Inside a robot's elbow, a belt motor must be held beside the forearm's roll axis and come out for service while the cable harness, up to 15 mm thick, stays in place along that axis. With the roll axis as origin, seen from the reducer, the motor's shaft is at (0, -40), its pilot is Ø30 and its two M4 screws are at (-16.3, -23.7) and (16.3, -56.3); three M4 posts end at (0, 38), (24.4, 29.1) and (-30.3, -22.9). The belt pulls with 80 N and needs 1.5 mm of adjustment each way, and the housing's walls are at radius 47 above the axis and at 27.9 to the right and 40 to the left below it. Yearly need: 1,000.

The motor must come away without unplugging the harness, so the plate cannot close round the axis. It is a hook: a mouth 24 mm high, open to the left, reaches 11 mm past the axis, and once the plate is drawn back out of the housing it slides off sideways. The bridge that joins its upper and lower halves is 10.6 mm wide at its narrowest.

All of it is flat, so it is laser cut from 4 mm S235, tapped and zinc plated. Four millimetres give the motor's two M4 screws more than five threads. A Ø30.25 hole locates the motor's pilot.

The three post holes are slots 4.5 mm wide with 3 mm of travel, parallel to the line from axis to motor, so the whole plate shifts to tension the belt. The upper edge follows a radius of 44.5 mm, which keeps 2.5 mm from the wall in mid-travel.

The model, in FreeCAD:

```python
"""J4 motor plate."""

import math
import FreeCAD as App
import Part
from FreeCAD import Vector

CLEAR = {2.5: 2.9, 3: 3.4, 4: 4.5, 5: 5.5, 6: 6.6, 8: 9, 10: 11}


def polar(r, *angles):
    return tuple((r * math.cos(math.radians(a)), r * math.sin(math.radians(a))) for a in angles)


MOTOR_PILOT = 30
MOTOR_HOLES = polar(23, 45, 225)
MOTOR_AT = (0, -40)  # from the joint's axis
PLATE = 4
SLOT_TRAVEL = 3
STANDOFF_R = 38
J4_MOTOR_TURN = 90  # its plugs look sideways and leave J4's axis to the harness
J4_STANDOFFS = polar(STANDOFF_R, 90, 50, 217)
J4_PLATE = ((21, -60, 3), (21, -6, 10), *((u, v, 5) for u, v in polar(44.5, 36, 52, 71, 89, 101)), (-8, 12, 3), (11, 12, 10), (11, -12, 10),
            (-37, -12, 5), (-37, -31, 5), (-21, -60, 3))  # open to one side, so that it comes off round the harness


def outline(corners):
    """A polygon of (u, v, radius) corners."""
    points = [Vector(u, v, 0) for u, v, _ in corners]
    arcs = []
    for i, (u, v, radius) in enumerate(corners):
        corner = points[i]
        back = (points[i - 1] - corner).normalize()
        ahead = (points[(i + 1) % len(points)] - corner).normalize()
        half = back.getAngle(ahead) / 2
        reach = radius / math.tan(half)
        middle = (back + ahead).normalize() * (radius / math.sin(half) - radius)
        arcs.append((corner + back * reach, corner + middle, corner + ahead * reach))
    edges = []
    for i, (start, middle, end) in enumerate(arcs):
        edges.append(Part.Arc(start, middle, end).toShape())
        edges.append(Part.LineSegment(end, arcs[(i + 1) % len(arcs)][0]).toShape())
    return Part.Face(Part.Wire(edges))


def slot(u, v):
    """A slot along y through the plate."""
    r, h = CLEAR[4] / 2, SLOT_TRAVEL / 2
    a, b = Vector(u + r, v - h, 0), Vector(u + r, v + h, 0)
    c, d = Vector(u - r, v + h, 0), Vector(u - r, v - h, 0)
    wire = Part.Wire([
        Part.LineSegment(a, b).toShape(),
        Part.Arc(b, Vector(u, v + h + r, 0), c).toShape(),
        Part.LineSegment(c, d).toShape(),
        Part.Arc(d, Vector(u, v - h - r, 0), a).toShape(),
    ])
    return Part.Face(wire).extrude(Vector(0, 0, PLATE))


motor_at = Vector(*MOTOR_AT, 0)
turn = App.Rotation(Vector(0, 0, 1), J4_MOTOR_TURN)

cuts = [Part.makeCylinder((MOTOR_PILOT + 0.25) / 2, PLATE, motor_at)]
cuts += [slot(u, v) for u, v in J4_STANDOFFS]
# motor screws
cuts += [Part.makeCylinder(4 / 2, PLATE, motor_at + turn.multVec(Vector(u, v, 0))) for u, v in MOTOR_HOLES]

result = outline(J4_PLATE).extrude(Vector(0, 0, PLATE)).cut(cuts)
Part.show(result)
```
